The user's double-bit key, made for a 5 mm pin, turns this plug a quarter turn in a cabinet latch's handle to lock it. Measured inward from its seat in the handle, the plug has a 17.2 mm pocket above, open to a crowned surface about 7.7 mm up at its middle; a 12.5 mm recess 2.3 mm deep below, with a 130° curved pocket of the same depth out to 8.6 mm radius as its stop; and a 10 mm bore from there to 10 mm. Behind, at 10.3 mm, it drives a 2 mm thick pawl with a 6.2 mm square hole, two corners cut by 1.2 mm, which an M4 screw must hold against 278 N at 9.6 mm from the axis; the plug stands in rain, must stay where it is turned, and 50,000 are needed a year.

The key sets the face: a 5 mm centre pin in a 10 mm bore, with a 3.2 mm slot across, all 5 mm deep. Such a face is easily cored, so I die cast the plug in zinc and paint it black. The journal, groove and thread are cut afterwards.

The 16.6 mm head rests on the seat, so it can't be pushed in, and ends just under 0.8 mm below the middle of the crown. A 40° lug under it runs in the 130° pocket and stops the plug after 90°.

The journal is 9.9 mm. An O-ring in its 7.6 mm groove is squeezed from 1.5 to 1.2 mm, and its friction holds the setting.

The tail is a 6 mm square with two cut corners, so the pawl fits one way. It is 1.8 mm long, so the screw clamps the pawl. Levered by 278 N, the screw sees about 850 N, and I give it 11 mm of M4 thread.

The part in FreeCAD (millimetres):

```python
"""Lock plug. z points out of the handle: the plug's seat is at z = 12.3, and the pawl's inner face at z = 0."""

import math
import FreeCAD as App
import Part
from FreeCAD import Vector

DRAFT = 1.5
HANDLE_Z = 12.3
LOCK_BORE_D = 10
RING_GROOVE_W = 2
PLUG_D, PLUG_TOP, PLUG_SEAT = 16.6, 19.2, HANDLE_Z
KEY_PIN_D, KEY_BORE_D, KEY_SLOT_W, KEY_DEPTH = 5, 10, 3.2, 5  # for the 5 mm double-bit key
PLUG_NECK_D, LUG_H, LUG_ANGLE = 12, 2, 40
PLUG_JOURNAL_D, PLUG_GROOVE_D, PLUG_RING_Z = LOCK_BORE_D - 0.1, 7.6, 5.5
TAIL_AF, TAIL_Z = 6, 0.2
PAWL_T = 2
SCREW_D = 4
SCREW_THREAD = 11


def inset(height, draft):
    """How far a drafted wall leans in over that height."""
    return height * math.tan(math.radians(draft))


def post(d, z0, z1, draft=DRAFT):
    """A round post of diameter d at z0, which narrows toward z1."""
    height = abs(z1 - z0)
    end_r = d / 2 - inset(height, draft)
    return Part.makeCone(d / 2, end_r, height, Vector(0, 0, z0), Vector(0, 0, z1 - z0))


def xz_face(points, y=0):
    """A flat face through (x, z) points, at that y."""
    corners = [Vector(x, y, z) for x, z in points]
    return Part.Face(Part.makePolygon(corners + corners[:1]))


def lug_outline(z, lean):
    """The lug's sector, from the plug's axis outward, with its walls moved in by lean."""
    half = math.radians(LUG_ANGLE / 2)
    r = PLUG_D / 2 - 0.1 - lean
    a = half - math.asin(lean / r)
    x, y = r * math.sin(a), r * math.cos(a)
    tip = Vector(0, lean / math.sin(half), z)
    right, left = Vector(x, y, z), Vector(-x, y, z)
    return Part.Wire([
        Part.LineSegment(tip, right).toShape(),
        Part.Arc(right, Vector(0, r, z), left).toShape(),
        Part.LineSegment(left, tip).toShape(),
    ])


# Head, neck and journal with its ring groove
neck_z = PLUG_SEAT - LUG_H
groove_z0, groove_z1 = PLUG_RING_Z - RING_GROOVE_W / 2, PLUG_RING_Z + RING_GROOVE_W / 2
plug = xz_face([
    (0, PAWL_T),
    (PLUG_JOURNAL_D / 2, PAWL_T),
    (PLUG_JOURNAL_D / 2, groove_z0),
    (PLUG_GROOVE_D / 2, groove_z0),
    (PLUG_GROOVE_D / 2, groove_z1),
    (PLUG_JOURNAL_D / 2, groove_z1),
    (PLUG_JOURNAL_D / 2, neck_z),
    (PLUG_NECK_D / 2 - inset(LUG_H, DRAFT), neck_z),
    (PLUG_NECK_D / 2, PLUG_SEAT),
    (PLUG_D / 2, PLUG_SEAT),
    (PLUG_D / 2 - inset(PLUG_TOP - PLUG_SEAT, 1), PLUG_TOP),
    (0, PLUG_TOP),
]).revolve(Vector(0, 0, 0), Vector(0, 0, 1), 360)
end_edges = [
    e for e in plug.Edges
    if e.BoundBox.ZMax < PAWL_T + 0.01 or e.BoundBox.ZMin > PLUG_TOP - 0.01
]
plug = plug.makeChamfer(0.3, end_edges)

# Keyway: a bore and a cross slot around the key pin
key_z = PLUG_TOP - KEY_DEPTH
slot_top = KEY_SLOT_W / 2
slot_floor = slot_top - inset(KEY_DEPTH, 2.5)
slot = xz_face(
    [(-slot_floor, key_z), (slot_floor, key_z), (slot_top, PLUG_TOP), (-slot_top, PLUG_TOP)],
    y=-PLUG_D,
).extrude(Vector(0, 2 * PLUG_D, 0))
keyway = post(KEY_BORE_D, PLUG_TOP, key_z, draft=2.5).fuse(slot).cut(post(KEY_PIN_D, key_z, PLUG_TOP))
plug = plug.cut(keyway)

# Lug under the head
lug = Part.makeLoft([lug_outline(PLUG_SEAT, 0), lug_outline(neck_z, inset(LUG_H, 2))], True, True)
plug = plug.fuse(lug)

# The plug's square tail; two cut corners let the pawl on one way only.
t = TAIL_AF / 2
corner = 1.2
tail_points = [
    Vector(t, t, TAIL_Z),
    Vector(-t, t, TAIL_Z),
    Vector(-t, -t + corner, TAIL_Z),
    Vector(-t + corner, -t, TAIL_Z),
    Vector(t - corner, -t, TAIL_Z),
    Vector(t, -t + corner, TAIL_Z),
]
tail = Part.Face(Part.makePolygon(tail_points + tail_points[:1])).extrude(Vector(0, 0, PAWL_T - TAIL_Z))
tail = tail.makeFillet(0.5, [e for e in tail.Edges if e.BoundBox.ZLength > 1])
plug = plug.fuse(tail)

# Screw hole
screw = Part.makeCylinder(SCREW_D / 2, SCREW_THREAD, Vector(0, 0, TAIL_Z))
pilot = Part.makeCylinder((SCREW_D - 0.7) / 2, SCREW_THREAD + 1.2, Vector(0, 0, TAIL_Z))
plug = plug.cut(screw.fuse(pilot))

result = plug.removeSplitter()
Part.show(result)
```
